- Melts 1.75 mm filament and lays a bead from a 0.5 mm orifice. It also holds the heater block to the barrel above.
- Datum: the tip, pointing down; heights are measured up from it.
- Heater block: aluminium, 10 mm thick, tapped M8 right through, underside at 5 mm. It runs at 240 °C.
- Barrel: plastic, begins 1.5 mm above the block. Tapped M8 for 8.5 mm, then a plain 6.8 mm bore to a flat floor 10.5 mm in. The melt must not leak there.
- Liner: a PTFE tube, 4 mm outside and 2 mm inside, comes down through the barrel to the block's top and is pressed on its seat.
- The filament is pushed with 40 N.
- Little heat may climb into the barrel.
- The owner changes it with a spanner.
- 50 a year.

Every joint in the melt's path is a place to leak, so tip, melt chamber and threaded stem are one piece. It is turned from hexagon brass, which conducts well and cuts cleanly.

The 10 mm hexagon is 3 mm high, and its shoulder seats under the block at 5 mm. The M8 stem passes through the block and into the barrel. Its last 3.5 mm are turned down to 6.3 mm to enter the plain bore, and its end face, 27 mm up, seals on the barrel's floor.

From the top a 4.1 mm bore takes the liner down to a ledge at 15 mm, level with the block's top. Below it the melt chamber is 2 mm wide and runs down through the heater block. It ends in a drill point 1.5 mm above the tip, where the 0.5 mm orifice begins.

The liner's bore also thins the stem above the block by a third, to about 20 mm², but that hardly holds the heat back: over the open 1.5 mm, brass of that section drops only 0.7 °C for each watt. So the stem is close to 240 °C inside the barrel too, and it is the barrel's plastic that lets little heat climb. That plastic is glass-filled PPS. It melts near 280 °C, but in long service under load it is good for only some 220 °C, so at 240 °C its thread and floor have nothing in hand: they can creep, the stem's end then loses its pressure on the floor, and melt leaks there. The barrel must be made of glass-filled PEEK instead, to the same drawing; that is good for some 250 °C in long service, and lets about as little heat climb. The tip narrows to 1.2 mm.

The model, in CadQuery:

```python
"""Nozzle. Tip, melt chamber and stem in one, so that the melt meets no joint but the liner's seat. The block is tightened on its hexagon."""

import math
import cadquery as cq

TUBE_SEAT = 4.1
HOT_THREAD = 8
THREAD_CHAMFER = 0.85
MELT_BORE = 2
ORIFICE = 0.5
STEM_GAP = 1.5
STEM_ENTRY = 10.5
HEATER_BLOCK_H = 10
NOZZLE_CONE_H, NOZZLE_HEX_H, NOZZLE_AF, NOZZLE_NOSE_L = 2, 3, 10, 3.5
NOZZLE_TIP_D, NOZZLE_CONE_D, NOZZLE_RELIEF_D, NOZZLE_RELIEF_L, ORIFICE_L = 1.2, 5.2, 6.3, 2.5, 1.5
NOZZLE_SHOULDER = NOZZLE_CONE_H + NOZZLE_HEX_H
LINER_SEAT = NOZZLE_SHOULDER + HEATER_BLOCK_H
NOZZLE_L = LINER_SEAT + STEM_GAP + STEM_ENTRY


def turned(profile):
    """A body of revolution about Z from (radius, z) points."""
    return cq.Workplane("XZ").polyline(profile).close().revolve(360, (0, 0), (0, 1))


def drill_point(d):
    return d / 2 / math.tan(math.radians(59))


root, major = NOZZLE_RELIEF_D / 2, HOT_THREAD / 2
relief, nose = NOZZLE_SHOULDER + NOZZLE_RELIEF_L, NOZZLE_L - NOZZLE_NOSE_L
body = turned([(0, 0), (NOZZLE_TIP_D / 2, 0), (NOZZLE_CONE_D / 2, NOZZLE_CONE_H), (root, NOZZLE_SHOULDER), (root, relief), (major, relief),
               (major, nose - THREAD_CHAMFER), (root, nose), (root, NOZZLE_L), (0, NOZZLE_L)])
hexagon = (
    cq.Workplane("XY", origin=(0, 0, NOZZLE_CONE_H))
    .polygon(6, NOZZLE_AF / math.cos(math.radians(30)))
    .extrude(NOZZLE_HEX_H)
)
bore = turned([(0, 0), (ORIFICE / 2, 0), (ORIFICE / 2, ORIFICE_L + drill_point(ORIFICE)),
               (MELT_BORE / 2, ORIFICE_L + drill_point(MELT_BORE)), (MELT_BORE / 2, LINER_SEAT),
               (TUBE_SEAT / 2, LINER_SEAT), (TUBE_SEAT / 2, NOZZLE_L), (0, NOZZLE_L)])

result = body.union(hexagon).cut(bore)
```
